Design the travelling nut of a small electric cylinder. It turns the rotation of a steel Tr8x1.5 screw into the stroke of a hollow rod.

Datum: the rod's rear end; z forward along the rod. The rod is 15.9 mm across, tapped M12x1 for 10 mm from the datum. It slides in a tube with a 20 mm bore, and only its front end is guided, by a gland. The stroke is 83 mm. Drawn in, the nut's rear must meet a collar on the screw at z = -10; run out, it must stop against the gland's end face, which has a 16 mm bore and lies 83 mm ahead of the datum's drawn-in place. There the screw's full thread ends at z = 4.

The nut pushes and pulls 800 N at 5 mm/s and holds 1,200 N at rest. It is greased and sealed in. Quantity: 120 a year.

Sliding under load against a steel screw calls for bronze, and everything about this nut is round, so it is turned from phosphor bronze bar and tapped.

The rear part is 10 mm long and 19.9 mm across. In the 20 mm tube it guides the rod's free end with 0.1 mm of play. It is also wider than the rod, so its front shoulder meets the gland at the end of the stroke, while its rear face meets the screw's collar at the other end. No separate stops are needed.

An M12x1 stub, 8 mm long, screws into the rod up to the shoulder. As the rod runs out, the screw's torque turns the stub the way that loosens it, so it is set in anaerobic threadlocker, which must be kept off the Tr8x1.5 thread. The Tr8x1.5 thread runs through both parts, 18 mm in all. At full stroke 14 mm of it still engage, about nine turns. With 17 mm² a turn, 1,200 N presses the flanks with 7.5 MPa, which is low for greased bronze that moves this slowly.

CAD program (build123d, mm):

```python
"""Tilt nut, drawn in. z runs forward from the cylinder's rear pivot, so the datum, the rod's rear end, lies at z = 124."""

import math
from build123d import *

CH = -0.5                      # lead-in chamfer; in an outline a negative corner is a chamfer, a positive one a radius
X, Y, Z = Vector(1, 0, 0), Vector(0, 1, 0), Vector(0, 0, 1)
BOTH = (-1, 1)
TILT_SCREW_D = 8
NUT_S = 114
ROD_S = (124, 227)


def sin(degrees):
    return math.sin(math.radians(degrees))


def cos(degrees):
    return math.cos(math.radians(degrees))


def outline(points):
    """A closed sketch through (u, v) or (u, v, corner)."""
    corners = []
    for k, point in enumerate(points):
        here, size = Vector(point[:2]), point[2] if len(point) > 2 else 0
        back, on = ((Vector(points[(k + n) % len(points)][:2]) - here).normalized() for n in BOTH)
        half = back.get_angle(on) / 2
        leg = size * cos(half) / sin(half) if size > 0 else -size
        crown = here + (back + on).normalized() * (size / sin(half) - size) if size > 0 else None
        corners.append((here + back * leg, crown, here + on * leg))
    edges = []
    for (start, crown, end), following in zip(corners, corners[1:] + corners[:1]):
        if (end - start).length > 1e-6:
            edges.append(Edge.make_three_point_arc(start, crown, end) if crown is not None else Edge.make_line(start, end))
        if (following[0] - end).length > 1e-6:
            edges.append(Edge.make_line(end, following[0]))
    face = Face(Wire(edges))
    return face if face.normal_at().Z > 0 else -face


def half_section(profile, way, through):
    radial = Y if abs(way.X) > 0.9 else X - way * way.X
    return Plane(through, x_dir=radial, z_dir=radial.cross(way)) * outline([(d / 2, *rest) for d, *rest in profile])


def turn(profile, way=Z, through=(0, 0, 0), mode=Mode.ADD):
    """Revolves a profile of (diameter, place along the axis, corner)."""
    revolve(half_section(profile, way, through), Axis(through, way), mode=mode)


def thread_relief(d, pitch, shoulder, way):
    """From a shoulder to the start of a male thread that runs that way along the axis."""
    root, end = round(d - 1.5 * pitch, 1), shoulder + way * 2 * pitch
    return [(root, shoulder), (root, end), (d, end)]


with BuildPart() as nut:
    turn([(TILT_SCREW_D, NUT_S), (19.9, NUT_S, CH), (19.9, ROD_S[0], CH), *thread_relief(12, 1, ROD_S[0], 1), (12, ROD_S[0] + 8, CH), (TILT_SCREW_D, ROD_S[0] + 8)])

result = nut.part
```
